- Housing of a guided air cylinder; 20,000 a year.
- Datum: front face and bore axis. A piston with a rubber seal runs in a 20 mm bore.
- Each end: a 22 mm cover, 4.8 mm thick, with an O-ring 22.7 mm across before it is squeezed, behind a DIN 472 22 × 1 ring that takes 1.5 kN. Covers' inner faces: 7.3 and 79.7 mm back.
- Two bushes, 15.04 × 30 mm, pressed in at the front, 27 mm to each side; their 12 mm rods reach 85 mm back.
- Machine screws: M5 from above or M6 from below, at ±14 mm, 17 and 61 mm back; four M5 in the rear, 72 × 24 mm; M5 bolts in two T-slots along the underside, 44 mm apart. 3 mm dowels 28 mm apart, rear and underside.
- R 1/8 air fittings, top or one side, 10 bar.
- Two 4 mm round switches sense the piston's magnet.
- Section within 95 × 40 mm; -10 to 60 °C.

The bore, guide holes and switch grooves all run lengthwise, so I extrude the section in 6063-T6, saw it to 87 mm and machine only what needs it. The section is 83 × 36 mm. Guide holes come out at 14.2 mm and are opened to 15 mm for the bushes' 30 mm only.

The bore is honed to 20.03 mm, and a 25 µm hard anodised coat closes it to size as the seal's running surface. Mounting holes at ±14 mm leave 1.3 mm to the bore; at 10 bar that wall sees about 8 MPa.

Each ring bears on a square groove flank. The groove's inner flank slopes at 20°, like the mouth, so the O-ring isn't cut on its way in.

The front side port reaches the bore by one cross drilling. At the rear an M5 thread blocks that path, so a slanted drilling meets two lengthwise ones, whose mouths have seats for sealing balls. A channel on the side without ports saves weight.

CAD program (CadQuery, mm):

```python
"""Body."""

import math
import cadquery as cq

BORE = 20
GUIDE_X = 27
BODY_W, BODY_H, BODY_L, BODY_R, EDGE_R = 83, 36, 87, 0.8, 0.4
CHANNEL_W, CHANNEL_DEPTH, FLANK = 15.6, 6, 30
RECESS_W, RECESS_DEPTH = 33.6, 1
UNDER_RECESS_W = 16
SWITCH_X, SWITCH_Z, SWITCH_GROOVE, SWITCH_NECK = 4.5, 14.9, 4.2, 3.1  # round groove for 4 mm switches
TEE_X, TEE_NECK, TEE_LIP, TEE_W, TEE_H = 22, 5.4, 2.8, 8.4, 4.5  # T-slots for M5 bolts
GUIDE_HOLE = 14.2  # as extruded
M5 = (5, 0.8, 4.2)
M6 = (6, 1, 5)
PIPE = (9.728, 0.907, 8.4)
POINT, JIG_POINT, BREAK, LEAD_IN = 140, 118, 0.3, 30  # drill points on the machines and in the jig, edge break, slope of a seal's lead-in
MOUNT_X, MOUNT_Y, MOUNT_PITCH, MOUNT_HOLE, MOUNT_CBORE, MOUNT_CBORE_DEPTH = 14, 17, 44, 5.4, 9.5, 5.5
MOUNT_THREAD = 12  # M6 from below
REAR_X, REAR_Z, REAR_THREAD, REAR_DRILL = 36, 12, 13, 14.5  # M5
DOWEL = 3
DOWEL_X = 14
DOWEL_DEPTH = 6
DOWEL_DRILL = 2.8
DOWEL_DRILL_DEPTH = 6.5
MOUNT_BREAK_ARC = 210  # on the recess's floor a counterbore's edge is broken up to the foot of the step
HANG_HOLE, HANG_DEPTH = 3.2, 10  # to hang the body by in the anodising bath
MOUNTS = [(side * MOUNT_X, MOUNT_Y + k * MOUNT_PITCH) for side, k in ((-1, 0), (1, 0), (1, 1), (-1, 1))]
REAR_HOLES = [(sx * REAR_X, sz * REAR_Z) for sx, sz in ((-1, -1), (1, -1), (1, 1), (-1, 1))]
UNDER_DOWELS = [(side * DOWEL_X, MOUNT_Y + MOUNT_PITCH / 2) for side in (-1, 1)]
END_DOWELS = [(side * DOWEL_X, 0) for side in (-1, 1)]
GUIDES = [(side * GUIDE_X, 0) for side in (-1, 1)]
ANODISE = 0.03  # bore, seats and ring grooves are cut so much larger: half of the 25 um coat grows out of each wall
SEAT, SEAT_DEPTH = 22, 7.5
SEAT_LEAD, SEAT_LEAD_ANGLE, SEAT_MOUTH_R, SEAT_BLEND_R = 1.2, 20, 0.2, 0.5
RING_EDGE = 1.5
RING_GROOVE = 23
RING_SLOT = 1.1
RELIEF, RELIEF_DEPTH = 20.8, 10.5  # keeps the piston seal off the air pockets' edges
BORE_CUT, SEAT_CUT, GROOVE_CUT = (size + ANODISE for size in (BORE, SEAT, RING_GROOVE))
SEAT_SLOPE = math.tan(math.radians(SEAT_LEAD_ANGLE))
SEAT_MOUTH, RAMP_START = SEAT_CUT + 2 * SEAT_LEAD * SEAT_SLOPE, RING_EDGE + RING_SLOT
RAMP_END = RAMP_START + (GROOVE_CUT - SEAT_CUT) / 2 / SEAT_SLOPE
PORT_X, FRONT_PORT, REAR_PORT, PORT_THREAD, PORT_DRILL = 25, 11.5, 9, 7.9, 9.3  # depths
SIDE_PORT_Z, SIDE_PORT_Y, SIDE_THREAD, SIDE_DRILL = 10.5, 63.5, 7.6, 9
PASSAGE, PASSAGE_Z, PASSAGE_X, OVERRUN = 3, 10.3, 10.5, 0.8  # the overrun is how far one drilling passes another
FRONT_CROSS_Y, FRONT_CROSS_END = 9.5, 8  # leaves 3.3 to the mounting hole and 2 to its counterbore
REAR_CROSS_Y, REAR_CROSS_SLANT = 65.8, 10  # from the side port's floor, slanted away from the mounting hole: 3.7 to it and 2.4 to its counterbore
POCKET, POCKET_X, POCKET_Z = 12, 6, 5.5  # crescents behind each seat that open the passages into the bore
BALL_SEAT = 3.5
BALL_SEAT_DEPTH = 3
TOP_PORTS = [(PORT_X, FRONT_PORT), (PORT_X, BODY_L - REAR_PORT)]
SIDE_PORTS = [(FRONT_PORT, SIDE_PORT_Z), (SIDE_PORT_Y, SIDE_PORT_Z)]
LONG_PASSAGES = [(PORT_X, PASSAGE_Z), (PASSAGE_X, PASSAGE_Z)]
FRONT_CROSS_DEPTH = BODY_W / 2 - FRONT_CROSS_END
SLANT = math.radians(REAR_CROSS_SLANT)
REAR_CROSS = cq.Plane((BODY_W / 2 - SIDE_DRILL, REAR_CROSS_Y, PASSAGE_Z), (0, 0, 1), (math.cos(SLANT), -math.sin(SLANT), 0))
REAR_CROSS_DEPTH = (REAR_CROSS.origin.x - PASSAGE_X) / math.cos(SLANT) + OVERRUN
LONG_DEPTHS = [BODY_L - REAR_CROSS_Y - (REAR_CROSS.origin.x - x) * math.tan(SLANT) + OVERRUN for x, _ in LONG_PASSAGES]
MOUTH = 0.2
BUSH_SEAT = 15
BUSH_L = 30
FRONT = cq.Plane((0, 0, 0), (1, 0, 0), (0, -1, 0))
REAR = cq.Plane((0, BODY_L, 0), (-1, 0, 0), (0, 1, 0))
TOP = cq.Plane((0, 0, BODY_H / 2), (1, 0, 0), (0, 0, 1))
UNDER = cq.Plane((0, 0, -BODY_H / 2), (-1, 0, 0), (0, 0, -1))
SIDE = cq.Plane((BODY_W / 2, 0, 0), (0, 1, 0), (1, 0, 0))
CENTRE = [(0, 0)]
SLOPE = math.tan(math.radians(LEAD_IN))


def point_length(d, angle=POINT):
    return d / 2 / math.tan(math.radians(angle / 2))


def place(tool, plane, places):
    """Copies of a tool at places on a plane."""
    return cq.Workplane(plane).pushPoints(places).eachpoint(tool.val(), True)


def turn(*outline):
    """A round tool from its half outline."""
    return cq.Workplane("XZ").polyline(outline).close().revolve(360, (0, 0), (0, 1))


def sink(plane, places, d, depth, start=0):
    """A flat-bottomed hole, or a groove from start to depth, under each location."""
    return place(turn((0, -start), (d / 2, -start), (d / 2, -depth), (0, -depth)), plane, places)


def drill(plane, places, d, depth, angle=POINT):
    """A blind hole that ends in the drill's point."""
    return place(turn((0, 0), (d / 2, 0), (d / 2, -depth), (0, -depth - point_length(d, angle))), plane, places)


def mouth(plane, places, d, deep, start=0, slope=1):
    """The chamfer that leads into a hole of diameter d."""
    end = start + deep
    return place(turn((0, -start), (d / 2 + deep * slope, -start), (d / 2, -end), (0, -end)), plane, places)


def body_section():
    """The extrusion, seen from the front."""
    top, run = BODY_H / 2, CHANNEL_DEPTH * math.tan(math.radians(FLANK))
    inside = BODY_W / 2 - 2 * BODY_R
    channel = [(-CHANNEL_W / 2, 0), (run - CHANNEL_W / 2, -CHANNEL_DEPTH), (CHANNEL_W / 2 - run, -CHANNEL_DEPTH), (CHANNEL_W / 2, 0), (-CHANNEL_W / 2, 0)]
    return (
        cq.Sketch()
        .rect(BODY_W, BODY_H)
        .vertices()
        .fillet(BODY_R)
        .reset()
        .push([(-GUIDE_X, top)])  # lightening channel
        .polygon(channel, mode="s")
        .reset()
        .push([(0, top)])
        .rect(RECESS_W, 2 * RECESS_DEPTH, mode="s")
        .reset()
        .push([(0, -top)])
        .rect(UNDER_RECESS_W, 2 * RECESS_DEPTH, mode="s")
        .reset()
        .push([(-TEE_X, -top), (TEE_X, -top)])
        .rect(TEE_NECK, 2 * TEE_LIP, mode="s")
        .reset()
        .push([(side * TEE_X, -top + TEE_LIP + TEE_H / 2) for side in (-1, 1)])
        .rect(TEE_W, TEE_H, mode="s")
        .reset()
        .rarray(2 * SWITCH_X, 2 * top, 2, 2)
        .rect(SWITCH_NECK, 2 * (top - SWITCH_Z), mode="s")
        .reset()
        .vertices(cq.selectors.BoxSelector((-inside, -BODY_H, -1), (inside, BODY_H, 1)))
        .fillet(EDGE_R)
        .reset()
        .rarray(2 * SWITCH_X, 2 * SWITCH_Z, 2, 2)
        .circle(SWITCH_GROOVE / 2, mode="s")
        .reset()
        .push(GUIDES)
        .circle(GUIDE_HOLE / 2, mode="s")
        .reset()
        .circle(BORE_CUT / 2, mode="s")
    )


def seat_section():
    """Half of the room for a cover and its ring, from the body's face at z = 0 down to the step."""
    seat, root, lip = SEAT_CUT / 2, GROOVE_CUT / 2, SEAT_MOUTH / 2
    section = cq.Sketch().polygon([
        (0, -SEAT_DEPTH), (seat, -SEAT_DEPTH), (seat, -RAMP_END), (root, -RAMP_START), (root, -RING_EDGE), (seat, -RING_EDGE), (seat, -SEAT_LEAD),
        (lip, 0), (lip + 1, 0), (lip + 1, 1), (0, 1), (0, -SEAT_DEPTH),
    ])
    for corner, radius in (((lip, 0, 0), SEAT_MOUTH_R), ((seat, -SEAT_LEAD, 0), SEAT_BLEND_R), ((seat, -RAMP_END, 0), SEAT_BLEND_R)):
        section = section.reset().vertices(cq.selectors.NearestToPointSelector(corner)).fillet(radius)
    return section.reset()


def counterbore_break():
    """The edge break round a mounting hole's counterbore, on the side that looks along -x."""
    return (
        cq.Workplane("XZ")
        .polyline([(MOUNT_CBORE / 2 - MOUTH, -2 * MOUTH), (MOUNT_CBORE / 2 + MOUTH, 0), (MOUNT_CBORE / 2 - MOUTH, 0)])
        .close()
        .revolve(MOUNT_BREAK_ARC, (0, 0), (0, 1))
        .rotate((0, 0, 0), (0, 0, 1), 180 - MOUNT_BREAK_ARC / 2)
    )


body = cq.Workplane(FRONT).placeSketch(body_section()).extrude(-BODY_L)
body = body.newObject([edge for end in body.faces("|Y").vals() for edge in end.outerWire().Edges()]).chamfer(BREAK)

seat_room = cq.Workplane("XZ").placeSketch(seat_section()).revolve(360, (0, 0), (0, 1))
for face in (FRONT, REAR):  # seat with its ring groove and lead-ins, relief and air pocket at each end
    body = (
        body.cut(place(seat_room, face, CENTRE))
        .cut(sink(face, CENTRE, RELIEF, RELIEF_DEPTH))
        .cut(mouth(face, CENTRE, BORE_CUT, (RELIEF - BORE_CUT) / 2 / SLOPE, RELIEF_DEPTH, SLOPE))
        .cut(sink(face, [(POCKET_X * face.xDir.x, POCKET_Z)], POCKET, RELIEF_DEPTH, SEAT_DEPTH))
    )

body = (
    body.cut(sink(FRONT, GUIDES, BUSH_SEAT, BUSH_L))
    .cut(mouth(FRONT, GUIDES, BUSH_SEAT, BREAK))
    .cut(drill(FRONT, [(-REAR_X, REAR_Z)], HANG_HOLE, HANG_DEPTH))
    .cut(mouth(FRONT, [(-REAR_X, REAR_Z)], HANG_HOLE, MOUTH))
)

body = (
    body.cut(mouth(REAR, GUIDES, GUIDE_HOLE, BREAK))
    .cut(sink(REAR, REAR_HOLES, M5[0], REAR_THREAD))
    .cut(drill(REAR, REAR_HOLES, M5[2], REAR_DRILL))
    .cut(mouth(REAR, REAR_HOLES, M5[0], MOUTH))
)
for (x, z), depth in zip(LONG_PASSAGES, LONG_DEPTHS):
    body = (
        body.cut(drill(REAR, [(-x, z)], PASSAGE, depth))
        .cut(sink(REAR, [(-x, z)], BALL_SEAT, BALL_SEAT_DEPTH))
        .cut(mouth(REAR, [(-x, z)], BALL_SEAT, MOUTH))
    )

recess_mounts = [cq.Location((x, y, -RECESS_DEPTH), (0, 0, 180 * (x < 0))) for x, y in MOUNTS]
body = (
    body.cut(sink(TOP, MOUNTS, MOUNT_HOLE, BODY_H))
    .cut(sink(TOP, MOUNTS, MOUNT_CBORE, MOUNT_CBORE_DEPTH))
    .cut(mouth(TOP, MOUNTS, MOUNT_CBORE, MOUTH))
    .cut(place(counterbore_break(), TOP, recess_mounts))
    .cut(sink(TOP, TOP_PORTS, PIPE[0], PORT_THREAD))
    .cut(sink(TOP, TOP_PORTS, PIPE[2], PORT_DRILL))
    .cut(mouth(TOP, TOP_PORTS, PIPE[0], BREAK))
)

body = body.cut(sink(UNDER, MOUNTS, M6[0], MOUNT_THREAD)).cut(mouth(UNDER, MOUNTS, M6[0], MOUTH))

for face, places in ((REAR, END_DOWELS), (UNDER, UNDER_DOWELS)):
    body = (
        body.cut(sink(face, places, DOWEL, DOWEL_DEPTH))
        .cut(drill(face, places, DOWEL_DRILL, DOWEL_DRILL_DEPTH))
        .cut(mouth(face, places, DOWEL, MOUTH))
    )

body = (
    body.cut(sink(SIDE, SIDE_PORTS, PIPE[0], SIDE_THREAD))
    .cut(sink(SIDE, SIDE_PORTS, PIPE[2], SIDE_DRILL))
    .cut(mouth(SIDE, SIDE_PORTS, PIPE[0], BREAK))
    .cut(drill(SIDE, [(FRONT_CROSS_Y, PASSAGE_Z)], PASSAGE, FRONT_CROSS_DEPTH))
    .cut(drill(REAR_CROSS, [(0, 0, OVERRUN)], PASSAGE, OVERRUN + REAR_CROSS_DEPTH, JIG_POINT))
)

result = body
```
